The rear derailleur of a youth bicycle needs a mount that can be replaced after a fall without touching the frame. Measure from the rear axle's centre and the hub's end face. The dropout outside that face is 6 mm thick, ends 14 mm below the axle, and has two M4 threads 14 mm behind the axle, 6 mm above and 5 mm below it. The 10 mm axle end enters from below, and a 19 mm quick-release nut clamps over the mount. The derailleur's M10 x 1 bolt sits 10 mm behind and 28 mm below the axle, with its face 10 mm outside the hub's end. The derailleur's adjusting screw pushes forward and down on the mount, 8.4 mm behind and 6.5 mm below that bolt. The slack chain pulls with some 20 N. Make 10,000 a year, proof against mud and rain.

The bolt's thread takes the knocks, so the hanger is 7075-T6, with about twice the yield of 6061. It is blanked from 8 mm plate, then rebated, drilled, tapped and anodised.

The full 8 mm stays at the eye, where it gives eight turns of thread. Where the hanger laps the dropout it is milled to 4 mm, and 6 + 4 mm puts the derailleur's face 10 mm from the hub's end. The step lies 15 mm below the axle, 1 mm clear of the dropout's edge.

A 10.4 mm slot, open below, lets the quick release's 5 mm skewer through; the axle itself ends inside the dropout, 2 mm short of the hanger. The two 4.5 mm screw holes match the dropout's threads, whose screw heads clear the 19 mm nut. The nut then clamps the hanger along with the wheel.

A small nose behind the eye gives the adjusting screw a flat face, 30 degrees from plumb.

CAD program (CadQuery, mm):

```python
"""Hanger. Thin where it laps the dropout, so that the derailleur's face lies 10 from the hub's end.

The origin is on the axle's centre line, in the derailleur's face; X points forward, Y up and Z away from the wheel."""

from math import sin, tan
import cadquery as cq

REAR_END = 10
SLOT_PLAY = 0.4
HANGER_EYE, HANGER_SCREWS, HANGER_T, HANGER_LAP = (-10, -28), [(-14, 6), (-14, -5)], 8, (4, -15)
EYE_R, B_STOP = 8.5, (30, 4, 11.5)  # standard M10 x 1 hanger: the stop's angle from plumb, its offset and its reach


def spot(place, x, y):
    return (place * cq.Location((x, y, 0))).toTuple()[0][:2]


def outline(corners):
    """A closed wire through corners (x, y, radius)."""
    points, arcs = [cq.Vector(x, y) for x, y, _ in corners], []
    for (_, _, r), before, p, after in zip(corners, points[-1:] + points, points, points[1:] + points[:1]):
        u, v = (before - p).normalized(), (after - p).normalized()
        half = u.getAngle(v) / 2
        middle = p + (u + v).normalized() * (r / sin(half) - r)
        arcs.append((p + u * (r / tan(half)), middle, p + v * (r / tan(half))))
    last = arcs[-1][2]
    wire = cq.Workplane("XY").moveTo(last.x, last.y)
    for start, middle, end in arcs:
        wire = wire.lineTo(start.x, start.y).threePointArc((middle.x, middle.y), (end.x, end.y))
    return wire.close()


# X runs along the face that the derailleur's gap screw bears on
B_FACE = cq.Location((*HANGER_EYE, 0), (0, 0, 1), -90 - B_STOP[0]) * cq.Location((0, -B_STOP[1], 0))
r, top = (REAR_END + SLOT_PLAY) / 2, REAR_END / 2 + 0.05
HANGER = [
    (HANGER_EYE[0] - EYE_R, HANGER_EYE[1] - 1, 4),
    (*spot(B_FACE, 7.2, 0), 0.5),
    (*spot(B_FACE, B_STOP[2] + 0.5, 0), 0.8),
    (*spot(B_FACE, B_STOP[2], 6), 3),
    (HANGER_EYE[0] + EYE_R, HANGER_EYE[1] - 6.5, 7),
    (HANGER_EYE[0] + EYE_R, HANGER_EYE[1] + 4, 7),
    (-r, -14, 4),
    (-r, top, r - 0.05),
    (r, top, r - 0.05),
    (r, -10, 2),
    (13, -10, 2),
    (13, 13, 10),
    (-21, 13, 7),
]

thick, edge = HANGER_LAP
lap = (
    cq.Workplane("XY")
    .box(60, 30 - edge, HANGER_T - thick, centered=(True, False, False))
    .translate((0, edge, -HANGER_T))
)

result = (
    outline(HANGER)
    .extrude(-HANGER_T)
    .cut(lap)
    .faces(">Z")
    .workplane(origin=(0, 0, 0))
    .pushPoints([HANGER_EYE])
    .hole(10)
    .pushPoints(HANGER_SCREWS)
    .hole(4.5)
)
```
